Fitters close the water-tube seals of a vacuum pump by hand, in a tight place under its inlet flange. This is the nut.
- It screws on a steel body with an M24 × 1.5 male thread about 9 mm long, ending at a flat face.
- On that face lies a loose collar, 21.5 mm across and 3 thick. The nut must press it home; it carries no other load.
- A 12.7 mm tube passes through and swings slightly.
- The barrel behind the thread is 32 mm across and begins 13 mm from the end face.
- Room: 31 mm across, so that sockets still fit on the flange bolts at either side.
- No tools; undone every year in a damp, warm place.
- 300 a year.

No tools means a knurled round nut, and the bolts beside it limit the diameter. I make it 29 mm, which leaves 2.5 mm of wall outside the thread, ample for hand force.

It is 14 mm long. A 3 mm end wall with a 14 mm hole presses on the collar and clears the tube. The remaining 11 mm swallow the collar and reach 8 mm down the body, so more than four turns engage and the nut still stops 5 mm short of the barrel. A relief groove 3.15 mm wide at the bottom lets the thread run out, and the collar sits in it.

Brass on steel doesn't seize in the damp. Outside, knurl, bore and thread are all turned in one chucking from bar, then the nut is parted off.

CAD program (FreeCAD, mm):

```python
"""Gland nut."""

import FreeCAD as App
import Part
from FreeCAD import Vector

EDGE = 0.5  # chamfer on turned rims
RELIEF_W = 3.15
GLAND_M = 24
GLAND_THROAT = 14
GLAND_NUT_D, GLAND_NUT_L, GLAND_NUT_BACK = 29, 14, 3  # knurled and done up by hand; it leaves 35 round each flange bolt for a socket
GLAND_NUT_DEEP = GLAND_NUT_L - GLAND_NUT_BACK

piece = Part.makeCylinder(GLAND_NUT_D / 2, GLAND_NUT_L, Vector(0, 0, -GLAND_NUT_DEEP))  # the knurl is drawn plain
rim = [e for e in piece.Edges if abs(e.CenterOfMass.z + GLAND_NUT_DEEP) < 1e-6]
piece = piece.makeChamfer(EDGE, rim)

bore = Part.makeCylinder(GLAND_M / 2, GLAND_NUT_DEEP, Vector(0, 0, -GLAND_NUT_DEEP))
relief = Part.makeCylinder(GLAND_M / 2 + 0.25, RELIEF_W, Vector(0, 0, -RELIEF_W))
throat = Part.makeCylinder(GLAND_THROAT / 2, GLAND_NUT_L, Vector(0, 0, -GLAND_NUT_DEEP))

result = piece.cut(bore).cut(relief).cut(throat).removeSplitter()
Part.show(result)
```
